Please draw the lower end plate of an upright ball-screw module. It steadies the screw's foot and holds a safety brake underneath.

Heights are from the module body's lower end face, z from its back, y from its centre line. The body is 170 mm wide and has M6 threads at y/z ±72/24 and ±38/8, and 6 mm pins standing 10 mm proud at ±75/10. The screw's axis is at z = 38. Its foot bearing, 47 x 14 mm, sits 2 to 16 mm below the face and must float: the steel screw is held at the top, 950 mm up, in an aluminium body, at 10 to 40 °C. The brake has a 39.9 mm spigot, 2 mm high, and four M4 screws on a 62 mm circle; it holds 4 N m. A buffer with an M6 stud stands on top at z = 71; the drive can push the slide down onto it with 3.9 kN, and the slide's weight is added to that. The front cover's inner face is at z = 97, its skirts at y = ±59 reach down to z = 82, and it takes M4 screws at y = ±25, 10 mm below the face. Yearly need: 30.

The screw's thrust comes here only if the slide is driven onto the buffer, with say 5 kN, weight included. The plate then levers about its back edge, and each body screw at z = 24 sees 5000 x 71 x 24 / (2 x 24² + 2 x 8²) = 6.7 kN, less than the 10 kN or so that an M6 is tightened to. Across the bearing bore the plate bends at 5000 x 33 / (123 x 20² / 6) = 20 MPa. So a 20 mm plate of 6061 is enough. It is milled in three set-ups: from above, from below and, for the cover's threads, from the front. The 47 mm bore is 17 mm deep and leaves a 3 mm lip below. The bearing stops 1 mm short of the lip. Between steel and aluminium the length changes by 950 x 30 x 0.000011 = 0.3 mm, so the bearing always has room to slide.

The 40 mm opening through the lip does two jobs. The screw's end passes through it, and the brake's spigot centres in it. The M4 threads on 62 mm leave 5.5 mm of metal to the bearing bore. At 4 N m each brake screw sees only about 32 N.

The body's screws are sunk 6.5 mm so that their heads lie flush. Pin holes are reamed 0.03 mm over for a sliding fit. The front tapers to fit inside the cover.

The model, in CadQuery:

```python
"""Lift tail.

Heights run along x: the body's lower end face is at x = 0, and the plate lies below it, at negative x.
"""

import math
import cadquery as cq

PITCH = {4: 0.7, 6: 1}
TAP_DRILL = {4: 3.3, 6: 5}
CLEARANCE = {6: 6.6}
COUNTERBORE = {6: 11}
LEAD_IN = 0.5
DOWEL = 6
DOWEL_LENGTH = 20
DOWEL_PLAY = 0.03  # each pair of dowels is pressed into one piece and slides into the other, which is reamed this much over
BRAKE_CIRCLE, BRAKE_SCREW = 62, 4
BODY_WIDTH = 170
MODULE_HEIGHT = 100
SCREW_Z = 38
BODY_HALF = BODY_WIDTH / 2
BODY_SCREWS, BODY_DOWEL = ((72, 24), (38, 8)), (75, 10)
TAIL_T, PLATE_SIDE, PLATE_TOP_HALF, STOP_Z = 20, 60, 38, 71
LID_T = 3
LID_SCREW_Y = 25
FLOATER_X = 2
BEARING, BEARING_WIDE, RELIEF = 47, 14, 40


def both(half, about=0):
    return about - half, about + half


def square(circle, about=0):
    """The coordinates of four holes at 45 degrees on a bolt circle."""
    return both(circle / 2 * math.sqrt(0.5), about)


def mirrored(half):
    """A whole outline from its right half."""
    return [*half, *((-x, y) for x, y in reversed(half))]


def drill(*profile):
    """The shape of a hole, from (radius, depth) at its mouth to its tip on the axis."""
    points = [(0, 0), *((r, -depth) for r, depth in profile)]
    return cq.Workplane("XZ").polyline(points).close().revolve(360, (0, 0, 0), (0, 1, 0)).val()


def tapped(size, depth):
    r, core = size / 2, TAP_DRILL[size] / 2
    end = depth + 3 * PITCH[size]
    return drill((r, 0), (r, depth), (core, depth), (core, end), (0, end + 0.6 * core))


def reamed(d, depth, beyond=1.5):
    r, core = d / 2, round(d - 0.2, 1) / 2
    end = depth + beyond
    return drill((r + LEAD_IN, 0), (r, LEAD_IN), (r, depth), (core, depth), (core, end), (0, end + 0.6 * core))


def bored(d, depth):
    r = d / 2
    return drill((r + LEAD_IN, 0), (r, LEAD_IN), (r, depth), (0, depth))


def pierced(body, plane, points, hole):
    """Cuts the same hole at every point of a face."""
    return (
        body.copyWorkplane(cq.Workplane(plane))
        .pushPoints(points)
        .cutEach(lambda place: hole.moved(place), useLocalCoords=True)
    )


# The faces that the holes start from, each looking out of the plate
BODY_FACE = cq.Plane(origin=(0, 0, 0), xDir=(0, 1, 0), normal=(1, 0, 0))
LOWER_FACE = cq.Plane(origin=(-TAIL_T, 0, 0), xDir=(0, -1, 0), normal=(-1, 0, 0))
LID_FACE = cq.Plane(origin=(-TAIL_T / 2, 0, MODULE_HEIGHT - LID_T), xDir=(1, 0, 0), normal=(0, 0, 1))

PLATE_OUTLINE = mirrored([(BODY_HALF, 0), (BODY_HALF, PLATE_SIDE), (PLATE_TOP_HALF, MODULE_HEIGHT - LID_T)])

plate = (
    cq.Workplane("YZ").workplane(offset=-TAIL_T)
    .polyline(PLATE_OUTLINE).close().extrude(TAIL_T)
    .copyWorkplane(cq.Workplane(LOWER_FACE))
    .pushPoints([(0, SCREW_Z)]).hole(RELIEF)
    .copyWorkplane(cq.Workplane(LOWER_FACE))
    .pushPoints([(side * y, z) for y, z in BODY_SCREWS for side in (-1, 1)])
    .cboreHole(CLEARANCE[6], COUNTERBORE[6], TAIL_T - 13.5)
)

# The holes that both ends share
plate = pierced(plate, BODY_FACE, [(y, BODY_DOWEL[1]) for y in both(BODY_DOWEL[0])],
                reamed(DOWEL + DOWEL_PLAY, DOWEL_LENGTH / 2 + 1))
plate = pierced(plate, BODY_FACE, [(0, STOP_Z)], tapped(6, 13))
plate = pierced(plate, LID_FACE, [(0, y) for y in both(LID_SCREW_Y)], tapped(4, 10))

# The floating bearing slides in its bore, a millimetre short of the lip.
plate = pierced(plate, BODY_FACE, [(0, SCREW_Z)], bored(BEARING, FLOATER_X + BEARING_WIDE + 1))

# The screw brake hangs under it, centred in its relief.
plate = pierced(plate, LOWER_FACE, [(y, z) for y in square(BRAKE_CIRCLE) for z in square(BRAKE_CIRCLE, SCREW_Z)],
                tapped(BRAKE_SCREW, 13))

result = plate
```
